- Job: joins the two inner arms of a hydraulic scissor lift near their front rollers, and takes the push of both lift cylinders.
- Datum: the front roller axle, measured along the arms' centreline.
- Arms: inner faces 592.6 mm apart; arms 68 mm deep.
- Cylinder ears: two pairs, centred 200 mm either side of the middle; plates 25.4 mm thick and 56 mm high, 71.4 mm between centres in each pair. Their roots lie 110 mm from the axle, their pins 147 mm.
- Load: 43.6 kN from each cylinder at relief pressure, toward the axle and up to 21° off the arms.
- Room: stay within the arms' depth and 25 mm clear of the axle, where greased pin ends stick out.
- Indoors, oily; 40 a year.

The cylinders push mostly along the arms, so the beam needs its depth in that direction. I take an 80 × 60 × 5 mm hollow section with the 80 mm side along the arms. Centred 70 mm from the axle, it puts its rear face at 110 mm, where the ears begin, and leaves 30 mm in front.

Each push acts 96 mm from an arm: 43.6 kN × 96 mm = 4.2 kN m. Split into its two directions, that gives about 200 MPa at a corner. S235 would be left with little margin, so the beam is S355. The closed section also takes the twist from pins that stand 77 mm off its centre.

It is sawn square to 592.6 mm and needs no holes: arms and ears are welded to its outside. The 60 mm height stays inside the arms' 68 mm and backs the 56 mm ears, except at its rounded corners, where the weld fills the gap.

The model, in build123d:

```python
"""Lower beam. The origin is its middle, 70 behind the front roller axle; x runs from arm to arm, y along the arms toward the ears."""

from build123d import *

T25 = 25.4
INNER_X = 309
LOWER_BEAM = (80, 60, 5)


def box_section(w, h, wall):
    """Hollow section with corners of 1.5 walls."""
    with BuildSketch() as s:
        RectangleRounded(w, h, 1.5 * wall)
        RectangleRounded(w - 2 * wall, h - 2 * wall, 0.5 * wall, mode=Mode.SUBTRACT)
    return s.sketch


section = LOWER_BEAM
length = 2 * INNER_X - T25
plane = Plane.YZ

with BuildPart() as p:
    extrude(plane * box_section(*section), length / 2, both=True)

result = p.part
```
